An air gripper has two swinging jaws, and one shape must serve both sides when turned half round about the cylinder axis. Measure from the pivot, with Z toward the tip and X outward.
- It turns on a 2.97 mm pin, between cheeks 8 mm apart.
- A 4.97 mm sleeve on the piston rod, 12 mm inboard, drives it. The sleeve moves straight along Z from 1.3 below the pivot to 3.3 above.
- Both jaws share that sleeve inside a 4.4 mm slot, so each has one half of the slot's width.
- The sleeve pushes with up to 70 N to open and 53 N to close.
- Fingers bolt on with M3 screws along X, at Z 12.8 and 19.8.
- Up to 120 cycles a minute in oil mist; 40,000 jaws a year.

A flat arm set off to one side, pockets and a fork would take several milling set-ups on each of 40,000 pieces. I mould the jaw in 420 stainless powder, sinter and anneal it, drill the pivot and M3 holes and tap the M3 ones while it is soft, harden it, then grind pivot, flanks and fork.

The sleeve's distance from the pivot changes by 0.45 mm, so the arm ends in an open 5 mm fork. The arm is 1.8 mm thick and starts 0.15 mm off the middle, which keeps it clear of its twin. The fork's lower tine is the weakest place: 53 × 3.25/(1.8 × 2.33²/6) = about 106 MPa with the jaw open, low for hardened 420. A gusset carries the arm into the jaw.

The flanks are 7.94 mm apart, for 0.06 mm of play. Pockets leave 1.9 mm walls and a 1.5 mm web, so the section sinters more evenly, and 6.8 mm bosses carry the M3 threads through the full 7 mm. The pivot end and the bosses are moulded solid, and are the places to watch for distortion.

The model, in build123d:

```python
"""Jaw."""

from build123d import *

M3 = (3, 0.5)
EDGE = 0.2  # broken edges and the mouths of tapped holes
LEAD_IN = 0.3
MOUTH = 0.1  # small overlap of the arm's plan outline at its root and tip
SLOT_W = 8
PIVOT_D = 3
JAW_IN, JAW_OUT, JAW_HEEL, JAW_TIP = -4, 3, -3, 23.8
JAW_PLAY = 0.06
JAW_T = SLOT_W - JAW_PLAY
JAW_CORNER_R, JAW_EDGE_R, JAW_DRAFT = 0.4, 0.3, 0.5
FINGER_HOLE_END, FINGER_HOLE_PITCH = 4, 7
FINGER_HOLES = [JAW_TIP - FINGER_HOLE_END - k * FINGER_HOLE_PITCH for k in range(2)]
POCKET_W, POCKET_TOP, POCKET_R, POCKET_FLOOR_R = 3.2, 21.8, 0.5, 0.2
POCKET_BOTTOM = 3.5
WEB_T, BOSS_R = 1.5, 3.4
EJECTOR_D, EJECTOR_SINK, EJECTOR_FLOOR_SINK, EJECTOR_FLOOR_Z = 1.8, 0.2, 0.1, 6.6
ARM_Y0, ARM_T = 0.15, 1.8
PARTING_Y = ARM_Y0 + ARM_T / 2
ARM_TOP, ARM_END, ARM_TIP_R, ARM_ROOT_R = 5, -14.2, 0.8, 0.8
GUSSET_X, GUSSET_TOP = -6.8, 7
ARM_BOTTOM, ARM_KNEE, ARM_HEEL = -4.5, -10, -2
FORK_W, FORK_ROOT = 5, -11.3


def jaw_arm(stock):
    """The forked lever arm, set off to one side, with its gusset, root fillets and rounded edges."""
    root = JAW_IN + ARM_ROOT_R
    gusset_slope = (GUSSET_TOP - ARM_TOP) / (JAW_IN - GUSSET_X)
    with BuildPart() as arm:
        with BuildSketch(Plane.XZ) as side:
            Polygon((root, ARM_HEEL), (root, GUSSET_TOP + ARM_ROOT_R * gusset_slope), (GUSSET_X, ARM_TOP),
                    (ARM_END, ARM_TOP), (ARM_END, ARM_BOTTOM), (ARM_KNEE, ARM_BOTTOM), align=None)
            fillet(side.vertices().group_by(Axis.X)[0], ARM_TIP_R)
        extrude(amount=JAW_T, both=True)
        with BuildSketch() as plan:
            with Locations((JAW_IN + MOUTH / 2, PARTING_Y)):
                Rectangle(JAW_IN + MOUTH - ARM_END, ARM_T, align=(Align.MAX, Align.CENTER))
                Rectangle(ARM_T, ARM_T + 2 * ARM_ROOT_R + MOUTH, align=(Align.MIN, Align.CENTER))
            fillet(plan.vertices().group_by(Axis.X)[1].sort_by(Axis.Y)[1:3], ARM_ROOT_R)
        extrude(amount=JAW_TIP, both=True, mode=Mode.INTERSECT)
        fillet([edge for edge in arm.edges() if abs(edge.center().Y - PARTING_Y) > EDGE and edge.center().X < JAW_IN], JAW_EDGE_R)

        # The fork with its lead-in
        with BuildSketch(Plane.XZ):
            with Locations((ARM_END, 0)):
                SlotCenterToCenter(2 * (FORK_ROOT - ARM_END), FORK_W)
                Trapezoid(FORK_W + 4 * LEAD_IN, 2 * LEAD_IN, 45, rotation=-90)
            if stock:
                with Locations([(FORK_ROOT, way * (FORK_W - stock) / 2) for way in (1, -1)]):
                    Rectangle(FORK_ROOT - ARM_END - LEAD_IN, stock, align=(Align.MAX, Align.CENTER), mode=Mode.SUBTRACT)
        extrude(amount=JAW_T, both=True, mode=Mode.SUBTRACT)
    return arm.part


def jaw_pocket(flank):
    """The room of the pocket in the -Y flank; the bosses of the finger holes stand in it."""
    middle = (JAW_IN + JAW_OUT) / 2
    with BuildPart() as pocket:
        with BuildSketch(Plane.XZ.offset(flank)):
            with Locations((middle, (POCKET_TOP + POCKET_BOTTOM) / 2)):
                RectangleRounded(POCKET_W, POCKET_TOP - POCKET_BOTTOM, POCKET_R)
        extrude(amount=-flank, taper=2 * JAW_DRAFT)
        with BuildSketch(Plane.YZ):
            Rectangle(WEB_T, FINGER_HOLES[0], align=(Align.CENTER, Align.MIN))
            with Locations([(0, z) for z in FINGER_HOLES]):
                Circle(BOSS_R)
            offset(amount=POCKET_R)
            offset(amount=-POCKET_R)
        extrude(amount=JAW_T, both=True, mode=Mode.SUBTRACT)
        fillet(pocket.edges(Select.NEW).sort_by(Axis.X).sort_by(Axis.Z), POCKET_FLOOR_R)
    return pocket.part


def jaw_moulding(stock=0.0):
    """The jaw without its holes; stock is left for grinding on the flanks and in the fork."""
    middle, flank = (JAW_IN + JAW_OUT) / 2, JAW_T / 2 + stock
    with BuildPart() as jaw:
        with BuildSketch(Plane.XZ.offset(-PARTING_Y)) as finger:
            with Locations((middle, (JAW_TIP + JAW_HEEL) / 2)):
                RectangleRounded(JAW_OUT - JAW_IN, JAW_TIP - JAW_HEEL, JAW_CORNER_R)
        extrude(amount=flank + PARTING_Y, taper=JAW_DRAFT)
        extrude(finger.sketch, amount=PARTING_Y - flank, taper=JAW_DRAFT)
        flanks = jaw.edges().group_by(Axis.Y)
        fillet(flanks[0] + flanks[-1], JAW_EDGE_R)
        add(jaw_arm(stock))
        pocket = jaw_pocket(flank)
        add([pocket, pocket.mirror(Plane.XZ)], mode=Mode.SUBTRACT)

        # Ejector pads on the bosses and the web of one flank
        with BuildSketch(Plane.XZ.offset(BOSS_R - EJECTOR_SINK)):
            with Locations([(middle, z) for z in FINGER_HOLES]):
                Circle(EJECTOR_D / 2)
        with BuildSketch(Plane.XZ.offset(WEB_T / 2 - EJECTOR_FLOOR_SINK)):
            with Locations((middle, EJECTOR_FLOOR_Z)):
                Circle(EJECTOR_D / 2)
        extrude(amount=flank, mode=Mode.SUBTRACT)
    return jaw.part


with BuildPart() as jaw:
    add(jaw_moulding())
    with Locations([Plane((0, way * JAW_T / 2, 0), z_dir=(0, way, 0)) for way in (1, -1)]):
        CounterSinkHole(PIVOT_D / 2, PIVOT_D / 2 + LEAD_IN, JAW_T, counter_sink_angle=90)
    with Locations([Plane((x, 0, z), z_dir=(x, 0, 0)) for x in (JAW_IN, JAW_OUT) for z in FINGER_HOLES]):
        CounterSinkHole(M3[0] / 2, M3[0] / 2 + EDGE, JAW_OUT - JAW_IN, counter_sink_angle=90)

result = jaw.part
```
